One phase of a 600 V switch needs a conductor for 200 A, from a plug-in contact at the back of the box to the switch in front. 2,000 a year, indoors.

Datum: handle end (y), centre line (a), back (h); mm.
- The contact bolts on with M8 at a 18, y 172.5, against a face at h 24. Its spring takes y 163.5 to 181.5 beside the bolt.
- The switch's bar ends in an M8 bolt at a 70, y 63. Its upper face is at h 131.6.
- An earthed pan lies between, from y 62 onward, up to h 101. Keep 12.7 from its end. A moulded base begins above it at y 50.
- Insulating ribs stand at y 137.5 and 186.5, 3.2 thick, out to a ±41.5. At its ends the second turns back to y 170.5.
- Other phases run just beyond both ribs.

The way to the switch is blocked by the pan, so the strap runs along the back, rises in front of the pan's end and folds back over the switch's bar: a C. The riser's inner face is at y 48.2, which is 13.8 mm from the pan and just clear of the moulded base.

I use ETP copper, 20 x 4.8 mm: 200 A / 96 mm2 = 2.1 A/mm2 away from the holes. It is laser cut and bent with an inside radius of one thickness.

From the contact the strap first steps back along y, then crosses to a 70 between y 141.5 and 161.5. There it passes 2 mm from the spring and clear of the second rib's returned end.

Other phases lie close behind the ribs, so the strap is epoxy coated, and bare only at its joints. The hole at the switch is 9 mm, for some adjustment.

The part in build123d (millimetres):

```python
"""Strap A. From its stab (the plug-in contact), past the stab's spring and round the end of the pan, to the line link (the switch's bar): 96 mm2.
x is a and y is y, but z counts from the contact's face: z = h - 24."""

from math import cos, radians, sin
from build123d import *

BAR = 4.8
LEAF = 2
CLEAR8 = 8.2
O = Location()
OUTLET_Y = 197
HUB_X = -173
HUB_Y = 175
POLES, BAR_W = (70, 0, -70), 20
JAW_FORM = (BAR, 20, 8)


def slope(gap, lean):
    """Length of a jaw's leaning leg."""
    return (BAR_W / 2 - gap / 2 + LEAF * (3 * cos(radians(lean)) - 2)) / sin(radians(lean))


def grip_height(gap, lean, flat):
    return LEAF * (2 + 3 * sin(radians(lean))) + slope(gap, lean) * cos(radians(lean)) + flat / 2


BLADE_R = 75
JAW_DROP = 6
STRAP_BOLT = 37
STRAP_HOLE = 9
RISER_Y = 53
LINE_Y = HUB_Y - BLADE_R
JAW_H = -HUB_X - JAW_DROP - grip_height(*JAW_FORM)
STAB_PITCH = 49
STAB_STEP = 12
STRAP_H = 24
STABS = [(k * STAB_STEP, OUTLET_Y + n * STAB_PITCH) for k, n in ((1.5, -0.5), (0.5, -1.5), (-0.5, 0.5), (-1.5, 1.5))]  # A, B, C, N


def rect(x0, y0, x1, y1, r=0):
    return [(x0, y0, r), (x1, y0, r), (x1, y1, r), (x0, y1, r)]


def tongue(x0, x1, length, r=0):
    return [(x0, 0), (x1, 0), (x1, length, r), (x0, length, r)]


def pad(place, amount, outline, holes=(), taper=0, mode=Mode.ADD):
    """Extrudes an outline of (x, y) or (x, y, corner radius), with holes (x, y, d)."""
    with BuildSketch() as sketch:
        Polygon(*[p[:2] for p in outline], align=None)
        for x, y, r in (p for p in outline if any(p[2:])):
            fillet(sketch.vertices().sort_by_distance((x, y, 0))[0], r)
        for x, y, d in holes:
            with Locations((x, y)):
                Circle(d / 2, mode=Mode.SUBTRACT)
    extrude(place * sketch.face(), amount, dir=Plane(place).z_dir, taper=taper, mode=mode)


def flange(place, turn, at, angle, t, outline, holes=(), r=None):
    """Bends a flange off the edge y = at of the turned sheet, along the outline's first side, and returns its place."""
    centre = t + (r or t) if angle > 0 else -(r or t)
    axis = place * Rot(Z=turn) * Pos(0, at, centre)
    root = Wire.make_polygon([(x, 0, z - centre) for x, z, _ in rect(outline[0][0], 0, outline[1][0], t)])
    revolve(axis * Face(root), Axis(axis.position, Plane(axis).x_dir * angle), abs(angle))
    place = axis * Rot(X=angle) * Pos(0, 0, -centre)
    pad(place, t, outline, holes)
    return place


pole = 0

(a, y), lane, w = STABS[pole], POLES[pole], BAR_W / 2
s, cross, high, bolt = w if a > lane else -w, y - BAR_W - 1, JAW_H - STRAP_H - 3 * BAR, LINE_Y - STRAP_BOLT - RISER_Y
with BuildPart() as p:
    pad(O, BAR, [(lane - s, RISER_Y), (lane + s, RISER_Y), (lane + s, cross - w, 2.5), (a + s, cross - w, 2), (a + s, y + w, 2), (a - s, y + w, 2),
                 (a - s, cross + w, 1.5), (lane - s, cross + w, 3)], [(a, y, CLEAR8)])
    riser = flange(Pos(lane, RISER_Y), 180, 0, 90, BAR, tongue(-w, w, high))
    flange(riser, 0, high, 90, BAR, tongue(-w, w, bolt + 9, 2), [(0, bolt, STRAP_HOLE)])

result = p.part
```
